Base of an optical encoder, bolted to the back of a motor. Zero is the motor's end face; distances run rearwards, angles are seen from the rear.

- Motor: bore 26 mm, at least 6 deep; four M3 threads on a 61 mm circle, first at 22.5°.
- Two 8 x 16 x 5 bearings with a 3 mm spacer between their outer rings, bonded in from the front; the first starts at -5.5. A 10.4 mm shaft neck passes on to a 16 mm table, at 9.3 to 10.5, which turns with it and carries a 36 mm glass disc at 10.5 to 11.5.
- Sensor board: underside at 7.5, M2 screws at x ±13.5, y -16.5, straight edge towards the shaft at y -10.7.
- Main board: underside at 15.5, M2 screws at radius 22, at 90°, 195° and 345°.
- Dust ring: 51 mm bore, foot at 2.5, with a 2 mm peg at radius 23.3, 135°.

A cap and its seal leave 34.7 mm of radius at the M3 screws. The disc must run true to the motor's axis at about 100 °C. 10,000 a year.

Everything here hangs on one relation: bearing seat square to the end face and concentric with the motor's bore. So those three surfaces are turned in one holding, and apart from the holes the rest stays as cast in A380.

The spigot is 25.97 mm and 5.5 long. The bearing seat inside it is 16.03 mm, which leaves a film for the adhesive, and ends at 7.5 on a shoulder with a 13 mm throat. Two bearings and the spacer fill those 13 mm exactly. Placing the seat partly inside the spigot keeps the encoder short.

The floor is 4 mm thick, with its edge stepped down to 2.5 mm and 50.8 mm across, so the dust ring centres on it. Two short posts carry the sensor board and three tall ones the main board. The tall posts taper from 5.8 to 5 mm for the die and clear the glass by over 1 mm.

Four ears reach 34 mm from the axis, inside the cap.

CAD program (CadQuery, mm):

```python
"""Encoder housing."""

from math import asin, atan2, cos, degrees, hypot, radians, sin
import cadquery as cq

STOCK, GATE_STOCK = 0.6, 0.8  # left for the tools; more on the face that carries the gate
BOSS_DRAFT = 2.5
LEAD_IN = 0.5
PITCH = {2: 0.4, 2.5: 0.45, 3: 0.5, 4: 0.7}
CLEARANCE = {2: 2.2, 2.5: 2.9, 3: 3.4, 4: 4.5}
TIE_ANGLE = 22.5
ENCODER_D, ENCODER_PILOT, ENCODER_PILOT_L, ENCODER_FIT = 54, 26, 5.5, 0.03
EAR_R = 30.5
EAR_D = 7
EAR_T = 2.5
ENCODER_FLOOR = 4
ENCODER_BEARING, ENCODER_BOSS_D, ENCODER_BOSS_H, ENCODER_THROAT = (8, 16, 5), 21, 8.9, 13
BOND_PLAY = 0.03
SPACER_L = 3
ENCODER_SHOULDER = 2 * ENCODER_BEARING[2] + SPACER_L - ENCODER_PILOT_L
PILLAR_R = 22
PILLAR_D = 5
PILLAR_ANGLES = (90, 195, 345)
BOARD_Z = 15.5
PILLAR_THREAD = 4.2
RING_BORE = 51
PEG_R = 23.3
PEG_ANGLE = 135
PEG_D = 2
SENSOR_Z = 7.5
SENSOR_SCREWS = [(-13.5, -16.5), (13.5, -16.5)]


def polar(r, angle):
    return r * cos(radians(angle)), r * sin(radians(angle))


def turned(*points):
    """A solid revolved about z, from (diameter, z) points."""
    return (
        cq.Workplane("XZ")
        .polyline([(d / 2, z) for d, z in points])
        .close()
        .revolve(360, (0, 0, 0), (0, 1, 0))
    )


def drill_depth(size, thread):
    return thread + 1.5 * PITCH[size] + 0.1


def tapped_hole(size, thread):
    """A threaded hole over a drilled one with its point, down from z = 0."""
    d, depth = size - PITCH[size], drill_depth(size, thread)
    return turned((0, 0), (size, 0), (size, -thread), (d, -thread), (d, -depth), (0, -depth - 0.3 * d))


PILLARS, PEG_XY = [polar(PILLAR_R, angle) for angle in PILLAR_ANGLES], polar(PEG_R, PEG_ANGLE)
ENCODER_SPIGOT = [(ENCODER_PILOT - ENCODER_FIT - 2 * LEAD_IN, -ENCODER_PILOT_L), (ENCODER_PILOT - ENCODER_FIT, LEAD_IN - ENCODER_PILOT_L), (ENCODER_PILOT - ENCODER_FIT, 0)]
ENCODER_BORE = ENCODER_BEARING[1] + BOND_PLAY
ENCODER_SEAT = [(ENCODER_BORE + 0.6, -ENCODER_PILOT_L), (ENCODER_BORE, 0.3 - ENCODER_PILOT_L), (ENCODER_BORE, ENCODER_SHOULDER), (ENCODER_THROAT, ENCODER_SHOULDER), (ENCODER_THROAT, ENCODER_BOSS_H)]


def flange_outline(z):
    """The round flange with its four ears, as one closed wire."""
    root = degrees(asin(EAR_D / ENCODER_D))  # half the angle an ear takes from the rim
    end_r, end = hypot(EAR_R, EAR_D / 2), degrees(atan2(EAR_D / 2, EAR_R))  # where its round end starts
    outline = cq.Workplane("XY", origin=(0, 0, z)).moveTo(*polar(ENCODER_D / 2, TIE_ANGLE - root))
    for angle in [TIE_ANGLE + 90 * i for i in range(4)]:
        outline = (
            outline.lineTo(*polar(end_r, angle - end))
            .threePointArc(polar(EAR_R + EAR_D / 2, angle), polar(end_r, angle + end))
            .lineTo(*polar(ENCODER_D / 2, angle + root))
            .threePointArc(polar(ENCODER_D / 2, angle + 45), polar(ENCODER_D / 2, angle + 90 - root))
        )
    return outline.close()


def encoder_housing_casting():
    tip = -ENCODER_PILOT_L - STOCK
    casting = flange_outline(-GATE_STOCK).extrude(EAR_T + GATE_STOCK, taper=BOSS_DRAFT)
    casting = casting.union(
        turned((0, tip), (ENCODER_PILOT + 0.9, tip), (ENCODER_PILOT + 1.4, -GATE_STOCK), (ENCODER_PILOT + 4, -GATE_STOCK),
               (RING_BORE - 0.2, EAR_T), (RING_BORE - 0.4, ENCODER_FLOOR), (ENCODER_BOSS_D, ENCODER_FLOOR), (ENCODER_BOSS_D - 0.4, ENCODER_BOSS_H), (0, ENCODER_BOSS_H))
    )
    pillar = cq.Solid.makeCone(PILLAR_D / 2 + 0.4, PILLAR_D / 2, BOARD_Z - ENCODER_FLOOR)
    sensor_pillar = cq.Solid.makeCone(PILLAR_D / 2 + 0.2, PILLAR_D / 2, SENSOR_Z - ENCODER_FLOOR)
    floor = cq.Workplane("XY", origin=(0, 0, ENCODER_FLOOR))
    casting = casting.union(floor.pushPoints(PILLARS).eachpoint(lambda loc: pillar.moved(loc), True))
    casting = casting.union(floor.pushPoints(SENSOR_SCREWS).eachpoint(lambda loc: sensor_pillar.moved(loc), True))
    # the roots of the boss and the pillars, not the rim of the floor
    return (
        casting.edges("%CIRCLE")
        .filter(lambda e: abs(e.Center().z - ENCODER_FLOOR) < 0.001 and e.radius() < ENCODER_BOSS_D)
        .fillet(0.5)
    )


screw_hole = tapped_hole(2, PILLAR_THREAD).val()

result = (
    encoder_housing_casting()
    .cut(turned((0, -10), (80, -10), (80, 0), *ENCODER_SPIGOT[::-1], *ENCODER_SEAT, (0, ENCODER_BOSS_H)))
    .copyWorkplane(cq.Workplane("XY", origin=(0, 0, BOARD_Z)))
    .polarArray(EAR_R, TIE_ANGLE, 360, 4)
    .hole(CLEARANCE[3])
    .pushPoints([PEG_XY])
    .hole(PEG_D)
    .pushPoints(PILLARS)
    .cutEach(lambda loc: screw_hole.moved(loc), True)
    .copyWorkplane(cq.Workplane("XY", origin=(0, 0, SENSOR_Z)))
    .pushPoints(SENSOR_SCREWS)
    .cutEach(lambda loc: screw_hole.moved(loc), True)
)
```
